- The plate hangs under a quadcopter on four rubber mounts. It carries the camera in front and a battery boom behind.
- Datum: middle of the four motors, x right, y aft, in mm; points mirror about x = 0.
- Mounts, M4 studs: (66, −140) and (31.5, 16).
- Camera gimbal, M3: (0, −192), (12.5, −192), (17, −153), (13, −131); a 9 mm opening at (0, −166).
- Boom clamps underneath, M3: (15.5, −23) and (15.5, 60).
- The landing legs pass on both sides: stay within x = ±40 from y = −105 to −55.
- Loads: 1 kg of camera at y = −166. A 1 kg battery on the boom at y = 248 pushes up 22 N at the front clamp and pulls down 32 N at the rear one.
- Outdoors; 3,000 a year.

A flat part with holes, loaded mostly in lengthwise bending: I rout it from 2.5 mm carbon-fibre laminate and lay three of every four core plies along y, for 95 GPa that way.

The battery alone presses the front mounts with 9.81 x 232 / 156 = 14.6 N. At the front boom clamp, 117 mm behind them, that makes 1.7 N m. The waist there is 46 mm wide, less two 3.2 mm holes: 41 MPa, and the camera adds about 2 MPa. This is for a steady load; the fibres bear much more, and rough flying should be tested.

The waist keeps 17 mm clear of the space left for the legs and leaves 5.9 mm of material outside each front clamp hole. Wings reach out only to the four mounts, whose holes are 4.3 mm. The nose is 44 mm wide, enough for the gimbal's holes, and the tail 40 mm for the rear clamp.

The model, in build123d:

```python
"""Carrier plate. Its waist carries the battery's moment, 1.7 N m, so its core plies lie along y."""

from build123d import *

M3_HOLE, M4_HOLE = 3.2, 4.3
CARRIER_T = 2.5
DAMPERS = [(66, -140), (31.5, 16)]
CARRIER_EDGE = [(22, -204, 3), (22, -163, 8), (40, -153, 20), (73, -148, 7), (73, -132, 7), (23, -124, 10), (23, 2, 6), (38.5, 8, 7), (38.5, 24, 7), (20, 32, 8), (20, 66, 3)]
GIMBAL_HOLES = [(0, -192), (12.5, -192), (-12.5, -192), (17, -153), (-17, -153), (13, -131), (-13, -131)]
GIMBAL_BORE, GIMBAL_Y = 9, -166
CARRIER_CLAMPS = (-23, 60)
BOOM_SCREW_PITCH = 31


def both_sides(half):
    """The corners of a right half, followed by their mirror images."""
    return [*half, *((-x, *rest) for x, *rest in reversed(half) if x)]


def outline(corners):
    """A polygon whose corners (x, y, radius) are rounded."""
    with BuildSketch() as shape:
        Polygon(*[c[:2] for c in corners], align=None)
        for x, y, radius in corners:
            fillet(shape.vertices().sort_by_distance((x, y, 0))[0], radius)
    face = shape.sketch.face()
    return face if face.normal_at().Z > 0 else -face


SIDES = (1, -1)
DAMPER_SPOTS = [(side * x, y) for x, y in DAMPERS for side in SIDES]


def boom_screws(clamps):
    return [(side * BOOM_SCREW_PITCH / 2, y) for y in clamps for side in SIDES]


with BuildPart() as plate:
    with BuildSketch():
        add(outline(both_sides(CARRIER_EDGE)))
        with Locations(*DAMPER_SPOTS):
            Circle(M4_HOLE / 2, mode=Mode.SUBTRACT)
        with Locations(*GIMBAL_HOLES, *boom_screws(CARRIER_CLAMPS)):
            Circle(M3_HOLE / 2, mode=Mode.SUBTRACT)
        with Locations((0, GIMBAL_Y)):
            Circle(GIMBAL_BORE / 2, mode=Mode.SUBTRACT)
    extrude(amount=CARRIER_T)

result = plate.part
```
